A motor controller of less than 1 kg rides on top of a 50 mm round drone arm and must be held there against vibration, without drilling the arm for it. Taking the arm's axis and the controller's middle as datum, the case is 124 mm long and 60 mm wide, its floor rests on the tube at 25 mm height, and it offers M4 threads in each side at ±32 mm along and 34 mm up, on lugs 62 mm apart. A 24.7 mm round spout under its floor, 36 mm inboard of the middle, stands in the arm's 25 mm cable hole and keeps the controller from sliding or turning on the tube. On half of the arms, a clip for a folded spray lance of about 0.4 kg must also hang underneath, 30 mm inboard of the middle. Spray and fertiliser reach it, and 32,000 are wanted each year.

Nothing may be screwed into the arm, so the holder goes round it. I make a trough that comes up from below, passes the tube through round seats in its end walls and takes the case's four side screws.

Under the tube it has two 10 mm square bosses for M4 inserts. A screw in the one 46 mm inboard of the middle presses on the tube and so pulls the trough, and with it the controller, down onto the arm. This takes up tolerance in tube and case. The second boss, 30 mm inboard, carries the lance clip; it is on every piece, so one mould serves all arms.

PA6-GF30 is stiff enough at a 2.4 mm wall, which a shallow recess in each side thins to 1.7 mm beside the clip's boss, and does not corrode. The trough draws straight out of its mould, and the side holes are drilled afterwards.

Spray runs in beside the case. Without a drain, where both bosses are filled, it stands at least 0.6 mm deep behind the end walls' lips, up to the tube. So the floor has two 5 mm holes, 55 mm inboard of the middle and 12 mm to either side of the arm's axis. The arm rises outward, so they lie at the trough's lower end; the mould forms them.

The model, in CadQuery:

```python
"""ESC cradle."""

from math import cos, radians, sin, tan
import cadquery as cq

DRAFT = 1.5
TUBE_D = 50
ESC_X = 62
ESC_Y = 30
ESC_SIDE_SCREW = (32, 34)
CLIP_X = -30
KEEL_X = -46
KEEL_UNDER = -33.5


def both(points):
    """An outline from its half at +x."""
    return [*points, *[(-x, y) for x, y in reversed(points)]]


def u_way(radius, reach, lean=1):
    """A half-round seat about the origin, whose sides lean open as far as reach."""
    a = radians(lean)
    x, z = radius * cos(a), -radius * sin(a)
    top = (reach + radius / sin(a)) * tan(a)
    return (
        cq.Workplane("YZ", origin=(50, 0, 0))
        .moveTo(top, reach)
        .lineTo(x, z)
        .threePointArc((0, -radius), (-x, z))
        .lineTo(-top, reach)
        .close()
        .extrude(20)
    )


CRADLE_Y, CRADLE_TOP, CRADLE_UNDER = ESC_Y + 3.6, 44, -TUBE_D / 2 - 3
CRADLE_DRAINS, DRAIN_D = [(-55, 12), (-55, -12)], 5      # at the inboard end, which lies lower


def cradle_body(inset):
    y, top = CRADLE_Y - inset, CRADLE_TOP + inset
    section = both([(y - 4.2, CRADLE_UNDER + inset), (y - 3.5, 12 + inset / 2), (y - 0.4, 16 + inset / 2), (y, top)])
    body = (
        cq.Workplane("YZ")
        .polyline(section).close()
        .extrude(70, both=True)
        .faces("<Z").edges("|X").fillet(16 - inset)
    )
    # the end walls lean in below the top
    x, reach = ESC_X + 1 - inset, 100
    ends = (
        cq.Workplane("XZ")
        .polyline(both([(x - reach * tan(radians(DRAFT)), top - reach), (x, top)])).close()
        .extrude(100, both=True)
    )
    return body.intersect(ends)


part = cradle_body(0).cut(cradle_body(2.4))

# the keel's screw bears on the tube, and draws the controller down on it
foot = cq.Sketch().rect(10, 10).vertices().fillet(2)
for x in (CLIP_X, KEEL_X):
    part = part.union(
        cq.Workplane("XY", origin=(x, 0, CRADLE_UNDER))
        .placeSketch(foot)
        .extrude(KEEL_UNDER - CRADLE_UNDER, taper=1)
    )

arch = (
    cq.Workplane("XZ")
    .polyline([(CLIP_X - 15, -40), (CLIP_X + 15, -40), (CLIP_X + 13, 8), (CLIP_X - 13, 8)]).close()
    .extrude(40, both=True)
    .faces(">Z").edges("|Y").fillet(9)
    .cut(cradle_body(0.7))
    .cut(cq.Workplane("XY").box(140, 30, 70).translate((0, 0, -15)))
)
part = part.cut(arch)

# the room for the case, and the tube's seats in the end walls
room = (
    cq.Workplane("YZ")
    .polyline(both([(CRADLE_Y - 2.65, TUBE_D / 2 - 0.5), (CRADLE_Y - 2.4, CRADLE_TOP + 1)])).close()
    .extrude(70, both=True)
)
seat = u_way(TUBE_D / 2, 50, 2)
part = part.cut(room).cut(seat).cut(seat.mirror("YZ"))

keel_holes = (
    cq.Workplane("XY", origin=(0, 0, KEEL_UNDER))
    .pushPoints([(CLIP_X, 0), (KEEL_X, 0)])
    .circle(5 / 2)
    .extrude(-20 - KEEL_UNDER)
)
# let out the spray that runs in beside the case
drains = (
    cq.Workplane("XY", origin=(0, 0, CRADLE_UNDER - 1))
    .pushPoints(CRADLE_DRAINS)
    .circle(DRAIN_D / 2)
    .extrude(-20 - (CRADLE_UNDER - 1))
)
# the case's side screws, through both walls
side_holes = (
    cq.Workplane("XZ")
    .pushPoints([(-ESC_SIDE_SCREW[0], ESC_SIDE_SCREW[1]), ESC_SIDE_SCREW])
    .circle(4.5 / 2)
    .extrude(CRADLE_Y + 1, both=True)
)

result = part.cut(keel_holes).cut(drains).cut(side_holes)
```
